An air cleaner inside a round column blows out through a perforated shell. This part leads the air from the flat fan to the curved shell, so that none leaks back into the column.

- Fan: 120 mm square, bore 112 mm. Four M4 screws on a 105 mm square pass through this part and the fan.
- Shell: inside radius 215 mm, on a vertical axis 199 mm behind the fan's front face.
- Grille in the shell: a field of holes 105 mm square, centred on the fan.
- Seal against the shell: a foam frame 6 mm thick with bars 7 mm wide, squeezed by 30 percent. It is stuck to this part.
- Pressure up to 240 Pa; room air at the outlet.
- The shell comes off for service, and this part stays on the fan.
- 400 are needed each year.

The gap to fill is about 16 mm deep in the middle but only about 7 at the sides, so the rim has to follow the shell. The foam is 4.2 mm thick when squeezed, which puts the rim on a radius of 215 - 4.2 = 210.8 mm. The frame then stands 11.8 mm high at the middle and about 3 at its sides.

That shape would be slow to cut 400 times a year, and it is small, so I mould it in ABS. It opens in a straight pull, with 1 degree of draft inside and out.

The opening is 115 mm square, so the walls stay outside the grille's field. They are 3.5 mm thick at the foot, which gives the foam a land. A 2 mm floor with a 112 mm bore lies on the fan's frame, and the fan's own four screws clamp it.

The model, in CadQuery:

```python
"""Fan outlet."""

import cadquery as cq

CLEAR = {3: 3.4, 4: 4.5, 5: 5.5, 6: 6.6}
FOAM_SQUEEZE = 0.3
WALL = 3
COLUMN_R = 218
CORNER = 4  # radius in the corners of the opening
FAN, FAN_T, FAN_HOLES, FAN_BORE = 120, 25, 105, 112  # standard 120 mm fan
PLENUM_FRONT = 154
PLASMA_T = 20
OUTLET = 115
OUTLET_WALL = 3.5
OUTLET_FLOOR = 2
SEAL_T = 6
SEAL_R = COLUMN_R - WALL - SEAL_T * (1 - FOAM_SQUEEZE)


def rounded_square(size, radius):
    """A square with round corners."""
    return cq.Sketch().rect(size, size).vertices().fillet(radius)


def make_fan_outlet():
    """It stands on the fan's front face, at z = 0, and its rim follows the shell, whose vertical axis runs along y here."""
    opening = (
        cq.Workplane("XY", origin=(0, 0, OUTLET_FLOOR))
        .placeSketch(rounded_square(OUTLET, CORNER))
        .extrude(20, taper=-1)
    )
    shell = (
        cq.Workplane("XZ", origin=(0, 0, -PLENUM_FRONT - PLASMA_T - FAN_T))
        .circle(SEAL_R)
        .extrude(FAN, both=True)
    )
    return (
        cq.Workplane("XY")
        .placeSketch(rounded_square(OUTLET + 2 * OUTLET_WALL, CORNER + OUTLET_WALL))
        .extrude(20, taper=1)
        .cut(opening)
        .intersect(shell)
        .copyWorkplane(cq.Workplane("XY", origin=(0, 0, OUTLET_FLOOR)))
        .pushPoints([(0, 0)])
        .hole(FAN_BORE)
        .rarray(FAN_HOLES, FAN_HOLES, 2, 2)
        .hole(CLEAR[4])
    )


result = make_fan_outlet()
```
